- Job: guides a press forming tool in its turret and passes the ram's blow to a forming insert.
- Datum: centre of the lower end, z up. Upper end at z = 109.
- Turret: 110 mm bore; 12 mm key entering from below, needing a way 5 mm deep from the bore; four positions at 90°.
- Insert: base 49.98 wide along y, 17 high, flush below, running right across along x. Four M8 × 70 cap screws from above at x ±36, y −3 and 15, reaching z = 8. An 8 m6 × 20 dowel on the axis stands 8 mm into it.
- Flange on top: spigot 21.8 × 3; below it a 16 mm screw head reaching z = 96. M8 screws at x ±25, y ±34 reach 14.5 mm down.
- Load: 157 kN down, 294 kN by mishap; 10 kN along y at z = −7.
- Oiled by hand each shift. 300 a year.

The outside slides on every hit while the middle takes the blow, so I want a hard skin on a tough core: 20MnCr5, turned from bar, milled and drilled soft, case hardened, then ground.

The guide is 109.97 mm, 0.03 under the bore. Its foot has a 3 mm radius to lead in, and two grooves 0.6 mm deep hold oil. The four keyways are 12.04 mm wide and open at both ends, so the key enters from below and a cutter can run through.

The insert slot is 50 mm wide and 17 deep, 0.02 mm over the insert. A 2 mm round relief in each corner lets the wheel finish floor and walls.

Counterbores 31 mm deep put the M8 heads at z = 78, where 70 mm screws reach z = 8. The top recess, 22 × 18 mm, centres the spigot and leaves 5 mm under the screw head. A 9 mm hole runs down to the dowel, to vent it and to take a drift.

The part in OpenSCAD (millimetres):

```openscad
// Guide body.

$fn = 48;
BODY_FN = 120;
ARC_FN = 24;  // small arcs
eps = 0.01;

// [screw size, diameter]
TAP_DRILL = [[5, 4.2], [8, 6.8], [10, 8.5]];
CLEARANCE = [[5, 5.5], [8, 9], [10, 11]];
COUNTERBORE = [[5, 9], [8, 14]];
STATION_BORE = 110;  // thick turret D station (3 1/2 in)
GUIDE_PLAY = 0.03;
BODY_D = STATION_BORE - GUIDE_PLAY;
BODY_H = 109;
BODY_ROUND = 3;  // leads into the turret bore
TAPER_W = 1.5;
TAPER_H = 4;
GROOVE_Z = [35, 80];  // oil grooves
GROOVE_R = 1.5;
GROOVE_DEPTH = 0.6;
TURRET_KEY = 12;  // the D station's turret key
KEY_PLAY = 0.04;
KEYWAYS = 4;
KEY_W = TURRET_KEY + KEY_PLAY;
KEY_FLOOR = 50;
KEY_ROOT_R = 0.5;
SLOT_W = 50;
SLOT_DEPTH = 17;
SLOT_RELIEF_D = 2;
RECESS_D = 22;  // centres the flange's spigot and clears the screw head below it
RECESS_DEPTH = 18;
EDGE = 0.5;
LOUVER_W = 12;
INSERT_SCREW = 8;
INSERT_SCREW_SINK = 31;
INSERT_SCREWS = [for (x = [-36, 36], y = [-9, 9]) [x, y + LOUVER_W / 2]];  // two at each end of the insert
DOWEL_D = 8;
DOWEL_IN_BODY = 12;
KNOCK_OUT_D = lookup(INSERT_SCREW, CLEARANCE);  // vents the dowel's hole and takes a drift
PIN_HOLE_UNDERSIZE = 0.01;
FLANGE_SCREW = 8;
FLANGE_SCREWS = [for (x = [-25, 25], y = [-34, 34]) [x, y]];
BODY_TAPPED = 20;
BODY_DRILLED = 24;

module section() {
    r = BODY_D / 2;
    steps = 8;
    difference() {
        polygon(concat(
            [[0, 0]],
            [for (i = [0 : steps])
                let (a = -90 + i * 90 / steps)
                [r - BODY_ROUND + BODY_ROUND * cos(a), BODY_ROUND + BODY_ROUND * sin(a)]],
            [[r, BODY_H - TAPER_H], [r - TAPER_W, BODY_H], [0, BODY_H]]
        ));
        for (z = GROOVE_Z)
            translate([r - GROOVE_DEPTH + GROOVE_R, z])
                circle(GROOVE_R, $fn = ARC_FN);
    }
}

module keyways() {
    translate([0, 0, -eps])
        linear_extrude(BODY_H + 2 * eps)
            for (i = [0 : KEYWAYS - 1])
                rotate(i * 360 / KEYWAYS)
                    translate([KEY_FLOOR, -KEY_W / 2])
                        offset(r = KEY_ROOT_R, $fn = ARC_FN)
                            offset(delta = -KEY_ROOT_R)
                                square(KEY_W);
}

// insert slot with relieved corners
module insert_slot() {
    rotate([90, 0, 90])
        linear_extrude(BODY_D + 2, center = true) {
            translate([-SLOT_W / 2, -eps])
                square([SLOT_W, SLOT_DEPTH + eps]);
            for (x = [-SLOT_W / 2, SLOT_W / 2])
                translate([x, SLOT_DEPTH])
                    circle(d = SLOT_RELIEF_D, $fn = ARC_FN);
        }
}

// goes down from the top face
module hole(d, depth) {
    translate([0, 0, BODY_H - depth])
        cylinder(d = d, h = depth + eps);
}

module recess() {
    hole(RECESS_D, RECESS_DEPTH);
    translate([0, 0, BODY_H - EDGE])
        cylinder(r1 = RECESS_D / 2, r2 = RECESS_D / 2 + EDGE + eps, h = EDGE + eps);
}

module body() {
    difference() {
        rotate_extrude($fn = BODY_FN) section();
        union() {
            keyways();
            insert_slot();
            translate([0, 0, SLOT_DEPTH - eps])
                cylinder(d = DOWEL_D - PIN_HOLE_UNDERSIZE, h = DOWEL_IN_BODY + 2 * eps);
            recess();
            hole(KNOCK_OUT_D, BODY_H - SLOT_DEPTH - DOWEL_IN_BODY);
            for (at = INSERT_SCREWS)
                translate(at) {
                    hole(lookup(INSERT_SCREW, CLEARANCE), BODY_H - SLOT_DEPTH + eps);
                    hole(lookup(INSERT_SCREW, COUNTERBORE), INSERT_SCREW_SINK);
                }
            for (at = FLANGE_SCREWS)
                translate(at) {
                    hole(lookup(FLANGE_SCREW, TAP_DRILL), BODY_DRILLED);
                    hole(FLANGE_SCREW, BODY_TAPPED);
                }
        }
    }
}

body();
```
